- Two of these, side by side, form the top of a frame that holds long workpieces beside a milling machine.
- Datum: x = 0 at the machine's middle, y = 0 on the piece's centre line, z = 0 at its top.
- Underneath: four 60 mm square posts at x -1480, -260, 960 and 2180, tops at z -60. Cross pieces join the pair at the same places.
- On top: a clamping rail 30 wide, centred at y 15, from x -2400 to 2210. M5 screws hold it at x -2350 and 2180, and the vices at x -1412, -388, 636 and 1660.
- On the +y side, 30 below the top: on one piece a tool sensor, M5 at x -1982 and -1918; on the other three push-button boxes, M4, 44 either side of x -1300, 400 and 1800.
- Load: 600 N down at any vice.
- 24 a year.

A 60 x 60 x 5 tube of S235 matches the posts, so every joint is a plain sawn end. The tube's face is flat for only 40 of its 60, so two walls of each end meet the corner radius. The gap there, 1.3 at the wall's inside and 10 at its outside, is filled with weld. It is cut to 4,610, the rail's length.

The worst vice stands at x 1660, 520 from a post in a span of 1,220. There 600 N gives 600 x 700 x 520 / 1,220 = 179 Nm. With about 16,000 mm³ left at the screw hole, that is 11 MPa, and the tube sags about 0.2 mm.

The wall is also the nut: 5 mm holds six turns of M5. The rail's screws sit 15 off the middle, still on the flat, which ends 20 out where the corner radius begins.

I put the sensor's and the buttons' holes in both tubes. A few go unused, but one drilling pattern serves both. All holes are drilled and tapped after welding, so that they line up with the rail.

The model, in build123d:

```python
"""Frame tube. The origin is the tube's own middle, which is x -95, z -30 in the brief's datum."""

from itertools import product as every
from build123d import *

FRAME = (60, 60, 5)  # wide, high, wall
HALF_FRAME = FRAME[0] / 2
SIDE_FRAME_X = (-2400, 2210)
SIDE_RAIL_OFF = 15
SIDE_RAIL_SCREW_XS = (-2350, 2180)
VICE_XS = [-1412 + 1024 * k for k in range(4)]
SETTER_X = -1950
SETTER_EARS = 32
BUTTON_EAR = 44
STOP_BUTTON_XS = (-1300, 400, 1800)
WAYS = {"+x": (1, 0, 0), "-x": (-1, 0, 0), "+y": (0, 1, 0), "-y": (0, -1, 0), "+z": (0, 0, 1), "-z": (0, 0, -1)}
BELOW = (Align.CENTER, Align.CENTER, Align.MAX)
CUT = Mode.SUBTRACT
SIDES = (-1, 1)


def on(way, level, points=((0, 0),)):
    """Places on the face that looks along way at that level; a point is the two other coordinates, in the order x, y, z."""
    k = "xyz".index(way[1])
    return [Location(Plane((*p[:k], level, *p[k:]), x_dir=(0, 1, 0) if k == 0 else (1, 0, 0), z_dir=WAYS[way])) for p in points]


def row(values, across=0):
    return [(v, across) for v in values]


def mid(span):
    return (span[0] + span[1]) / 2


def size(span):
    return span[1] - span[0]


def drill(places, d, depth):
    with Locations(*places):
        Cylinder(d / 2, depth, align=BELOW, mode=CUT)


def tube_section(w, h, wall):
    with BuildSketch(Plane.YZ) as section:
        RectangleRounded(w, h, 2 * wall)
        RectangleRounded(w - 2 * wall, h - 2 * wall, wall, mode=CUT)
    return section.sketch


STOP_BUTTON_HOLE_XS = [x + s * BUTTON_EAR for x, s in every(STOP_BUTTON_XS, SIDES)]

with BuildPart() as tube:
    extrude(tube_section(*FRAME), size(SIDE_FRAME_X) / 2, both=True)
    drill(on("+z", HALF_FRAME, row((x - mid(SIDE_FRAME_X) for x in (*VICE_XS, *SIDE_RAIL_SCREW_XS)), SIDE_RAIL_OFF)), 5, FRAME[2])
    drill(on("+y", HALF_FRAME, row(SETTER_X + s * SETTER_EARS - mid(SIDE_FRAME_X) for s in SIDES)), 5, FRAME[2])
    drill(on("+y", HALF_FRAME, row(x - mid(SIDE_FRAME_X) for x in STOP_BUTTON_HOLE_XS)), 4, FRAME[2])

result = tube.part
```
